The circuit boards of a quadcopter need a guard on their left side that a pilot can pull off without tools to reach a data socket. In mm from the craft's midpoint and the ground (x left, y rearward, z up), two round posts of 3.5 mm stand at (12.6, -50.4) and (12.6, -5). The floor is at z = 5.5, a second plate's top at 10.6 and the roof's underside at 28.5. Beside the boards, the roof ends at x = 12.9. The second plate ends at x = 14.3 from y = -32 to -22; before and behind that it reaches out to about x = 25, under the motor leads. The boards reach x = 14.5, and 1.4 mm motor leads climb beside them. These leads come in below z = 13 between y = -43 and -35, and below 13.5 between y = -17 and -7. Propellers sweep from x = 23 outward. We make 1,000 craft a year, each with one of these.

Pulling off by hand means clips, and the two posts are there to clip onto. Each gets an eye with a 2.9 mm mouth that faces inward and has to spring open by 0.6 mm. A wall of 0.8 mm makes that possible in PA12. Inside, four beads leave 3.4 mm for the 3.5 mm post, so the eye grips without needing an exact bore.

The skin is 1 mm thick with its outer face at x = 17.2, almost 6 mm inside the blades' sweep. Its inner face at 16.2 leaves 1.7 mm beside the boards, enough for a 1.4 mm lead. The lower edge rises to 13.4 mm over the front leads and 14.3 mm over the rear ones.

A ledge rests on the second plate, and two lips end 0.1 mm under the roof, so the cover can't slide up or down. Sintering in nylon powder builds the eyes, ledge and lips in one piece with no supports and no mould.

The model, in FreeCAD:

```python
"""Left side cover."""

import math

import FreeCAD as App
import Part
from FreeCAD import Vector

BASE_Z = 4
PLATE_T = 1.5
ARM_T = 3.6
BAY_H = 23
DECK_Z = BASE_Z + PLATE_T
ARM_Z = DECK_Z + ARM_T
CLAMP_Z = ARM_Z + PLATE_T
ROOF_Z = DECK_Z + BAY_H
RAIL_X = 12.6
POST_AT = {"front": (RAIL_X, -50.4), "middle": (RAIL_X, -5)}
POST_D = 3.5
POST_GRIP, ROOF_PLAY = 0.1, 0.1  # the eyes are tight on the posts, and the lips end just under the roof
COVER_X, COVER_WALL, COVER_CREASE_Z, COVER_TOP = 17.2, 1, 20.8, (14.2, 27.4)
COVER_SKIRT = {"front": 13.4, "rear": 14.3}
EYE_D, EYE_BORE, EYE_MOUTH, EYE_H = 5.6, POST_D - POST_GRIP, 2.9, 3.5
EYE_WALL, EYE_BEAD_R, EYE_BEADS = 0.8, 0.6, (60, 120, 240, 300)  # a thin wall springs, and four beads grip the standoff
XZ = App.Placement(Vector(), App.Rotation(Vector(1, 0, 0), 90))  # x, y to x, z
YZ = App.Placement(Vector(), App.Rotation(Vector(1, 1, 1), 120))  # x, y to y, z


def outline(corners):
    """A face through corners (x, y) or (x, y, radius)."""
    points = [Vector(c[0], c[1], 0) for c in corners]
    bends = []
    for i, corner in enumerate(points):
        radius = corners[i][2] if len(corners[i]) > 2 else 0
        if radius:
            back = (points[i - 1] - corner).normalize()
            ahead = (points[(i + 1) % len(points)] - corner).normalize()
            half = back.getAngle(ahead) / 2
            reach = radius / math.tan(half)
            middle = corner + (back + ahead).normalize() * (radius / math.sin(half) - radius)
            bends.append((corner + back * reach, middle, corner + ahead * reach))
        else:
            bends.append((corner, None, corner))
    edges = []
    for i, (start, middle, end) in enumerate(bends):
        edges.append(Part.LineSegment(bends[i - 1][2], start).toShape())
        if middle is not None:
            edges.append(Part.Arc(start, middle, end).toShape())
    return Part.Face(Part.Wire(edges))


def cover_skin(inset):
    """The side cover's outer shape, or its hollow."""
    x, top = COVER_X - inset, COVER_TOP[0] - 1.1 * inset
    plan = outline([(0, -5), (x - 1.4, -5), (x, -10), (x, -41.3), (x - 1.9, -50.4), (x - 2.4, -53), (0, -53)])
    section = outline([(0, 0), (x, 0), (x, COVER_CREASE_Z), (top, COVER_TOP[1]), (top, ROOF_Z), (0, ROOF_Z)])
    section = section.transformed(XZ.toMatrix())
    return plan.extrude(Vector(0, 0, ROOF_Z)).common(section.extrude(Vector(0, -60, 0)))


def eye_hollow():
    """The inside of a cover's eye, about its standoff: a bore with beads, and a mouth with a lead-in toward -x."""
    half = EYE_MOUTH / 2
    bore = Part.makeCylinder(EYE_D / 2 - EYE_WALL, COVER_CREASE_Z)
    beads = []
    for angle in EYE_BEADS:
        at = App.Rotation(Vector(0, 0, 1), angle).multVec(Vector(EYE_BORE / 2 + EYE_BEAD_R, 0, 0))
        beads.append(Part.makeCylinder(EYE_BEAD_R, COVER_CREASE_Z, at))
    mouth = outline([(0, half), (-1.7, half), (-3.2, half + 0.8), (-3.2, -half - 0.8), (-1.7, -half), (0, -half)])
    return bore.cut(beads).fuse(mouth.extrude(Vector(0, 0, COVER_CREASE_Z))).removeSplitter()


def arrow(centre, tip, normal):
    """A triangular mark, 0.3 deep, with a corner at tip from its centre."""
    corners = [centre + App.Rotation(normal, angle).multVec(tip) for angle in (0, 120, 240)]
    return Part.Face(Part.makePolygon(corners + corners[:1])).extrude(normal * -0.3)


def make_left_side_cover():
    """In the craft's coordinates, from its midpoint and the ground. It pulls off sideways, which bares the stack and its USB socket."""
    top, shoulder, front = COVER_TOP[1], COVER_CREASE_Z - 0.5, POST_AT["front"][1]
    low, high = COVER_SKIRT["front"], COVER_SKIRT["rear"]
    cover = cover_skin(0).cut(cover_skin(COVER_WALL))
    side = outline([(-7.3, high), (-7.3, COVER_CREASE_Z, 1), (-12.7, top, 1), (-41.5, top, 1), (-49.5, shoulder, 1), (front - 0.5, shoulder), (front - 0.5, DECK_Z), (-43.8, DECK_Z),
                    (-43.8, low, 1), (-31.3, low, 0.5), (-29, ARM_Z, 0.5), (-24, ARM_Z, 0.5), (-21, low, 0.5), (-12, high, 2)])
    side = side.transformed(YZ.toMatrix())
    cover = cover.common(side.extrude(Vector(COVER_X + 1, 0, 0)))

    front_eye = Part.makeCylinder(EYE_D / 2, shoulder - DECK_Z, Vector(*POST_AT["front"], DECK_Z))
    # rear eye
    rear_eye = Part.makeCylinder(EYE_D / 2, EYE_H, Vector(*POST_AT["middle"], COVER_CREASE_Z - EYE_H))
    web = outline([(14, -7), (15.2, -4.8), (16.2, -7.3), (16.6, -8.8), (15.4, -8.8)])
    web = web.translated(Vector(0, 0, COVER_CREASE_Z - EYE_H)).extrude(Vector(0, 0, EYE_H))
    cover = cover.fuse(front_eye).fuse(rear_eye.fuse(web)).removeSplitter()

    # both eyes open inward and clip over their standoffs
    hollow = eye_hollow()
    cover = cover.cut([hollow.translated(Vector(*POST_AT[post], 0)) for post in ("front", "middle")])

    # a ledge that rests on the clamp plate
    ledge = Part.makeBox(3.6, 3.6, COVER_WALL, Vector(COVER_X - COVER_WALL / 2 - 3.6, -26.5 - 1.8, CLAMP_Z))
    # lips under the top plate
    lips = [Part.makeBox(2.2, 2, ROOF_Z - ROOF_PLAY - top + 0.6, Vector(COVER_TOP[0] - 1.4 - 1.1, y - 1, top - 0.6))
            for y in (-14.5, -39.5)]
    cover = cover.multiFuse([ledge] + lips).removeSplitter()

    slope = Vector(top - COVER_CREASE_Z, 0, COVER_X - COVER_TOP[0]).normalize()
    up = slope.cross(Vector(0, 1, 0))
    marks = [arrow(Vector(COVER_X, y, COVER_CREASE_Z) + up * 4.8, up * 1.4, slope) for y in (-16.3, -38.7)]
    marks.append(arrow(Vector(COVER_X, -26.6, 11.2), Vector(0, 0, -1.2), Vector(1, 0, 0)))
    return cover.cut(marks).removeSplitter()


result = make_left_side_cover()
Part.show(result)
```
